Inside the machine's welded base, three protective earth wires come together: one from the supply, one to the column and one to the boom. Please design the terminal that joins them to the base.

It is fixed to the top of the base flange, which is the datum. The fitter works through a window in the base wall whose sill is 38 mm above the flange. The wall's inner face is 28.5 mm in front of the terminal's face. Each wire ends in an M6 ring lug, 11 mm wide and 1 mm thick, on a 0.7 mm toothed washer, with an M6 × 12 screw.

There is no load beyond tightening. Contact must stay good for the machine's life. Sixty a year.

The screws have to be seen and turned through the window, so they must stand above its 38 mm sill. I take a flat bar of S235, 100 × 70 × 10 mm, sawn to length and welded upright to the flange. The weld also makes the electrical joint, with no extra screw to work loose.

Three M6 threads sit 55 mm above the flange, 17 mm over the sill. They are 38 mm apart, which leaves 27 mm between neighbouring lugs for a tool. The lug and washer take 1.7 mm of the M6 × 12 screw, so the screw fills the whole 10 mm thickness.

The bar is painted with the base, except for the screw seats. The toothed washers bite into bare steel there.

The part in CadQuery (millimetres):

```python
"""Earth bar, drawn lying on its back: y is up, and the flange's top is at y = -35. Its screws face the window in the base wall."""

import cadquery as cq


def grid(xs, ys):
    return [(x, y) for x in xs for y in ys]


def row(count, pitch, middle=0):
    return [middle + (k - (count - 1) / 2) * pitch for k in range(count)]


EARTH_BAR = (100, 70, 10)
BASE_EARTHS = grid(row(3, 38), (20,))


def tapped_bar(length, width, height, spots, screw):
    return (
        cq.Workplane("XY")
        .box(length, width, height, centered=(True, True, False))
        .faces(">Z")
        .workplane(origin=(0, 0, height))
        .pushPoints(spots)
        .hole(screw)
    )


result = tapped_bar(*EARTH_BAR, BASE_EARTHS, 6)
```
